Neighbouring arms of a spraying drone are tied together by a link, so that a sideways push on one motor is shared. Wanted: that link.

1. It is bolted down at both ends on level lugs tapped M4, 164.8 mm apart.
2. A 50 N push at a motor puts about 290 N along it, in either direction.
3. On two of the four links a hose tee hangs below by one M3 screw, 25 mm from the middle. One tee is left of the middle and the other right. One part should serve all four places.
4. It is in full view, gets sprayed and rinsed, and should be light.
5. Make 4,000 a year.

A flat bar with round ends is enough, since the force runs straight between two bolts. It is laser-cut from 4 mm 6061 plate, 13 mm wide, then finished on the mill and anodised.

Pull is no problem: beside a 4.5 mm bolt hole, 8.5 x 4 = 34 mm² remains, and 290 N gives under 9 MPa. Push decides the thickness. Over 165 mm between pinned ends, this section buckles at about 1.4 kN, nearly five times the load.

There are M3 threads at 25 mm on both sides of the middle, though a link uses one at most. The part is then symmetrical, and nobody has to sort left from right.

A flute 5 mm wide and 1 mm deep runs along the top between the ends. Where the tee's threads cross it, 3 mm of metal is left for them.

The part in build123d (millimetres):

```python
"""Brace."""

import math
from build123d import *

ARMS = 6
CLEAR = {3: 3.4, 4: 4.5, 5: 5.5}
BRACE_R = 222
BRACE_OFF = 33
BRACE_W, BRACE_T, FLUTE_W, FLUTE_DEPTH, TEE_AT = 13, 4, 5, 1, 25
BRACE_SPAN = 2 * math.hypot(BRACE_R, BRACE_OFF) * math.sin(math.pi / ARMS - math.atan2(BRACE_OFF, BRACE_R))
FLUTE_SPAN = BRACE_SPAN - 2 * BRACE_W

with BuildPart() as brace:
    with BuildSketch():
        SlotCenterToCenter(BRACE_SPAN, BRACE_W)
    extrude(amount=BRACE_T)
    with BuildSketch(Plane.XY.offset(BRACE_T)):
        SlotCenterToCenter(FLUTE_SPAN, FLUTE_W)
    extrude(amount=-FLUTE_DEPTH, mode=Mode.SUBTRACT)
    with GridLocations(BRACE_SPAN, 0, 2, 1):
        Hole(CLEAR[4] / 2)
    with GridLocations(2 * TEE_AT, 0, 2, 1):  # M3 for a hose tee
        Hole(1.5)

result = brace.part
```
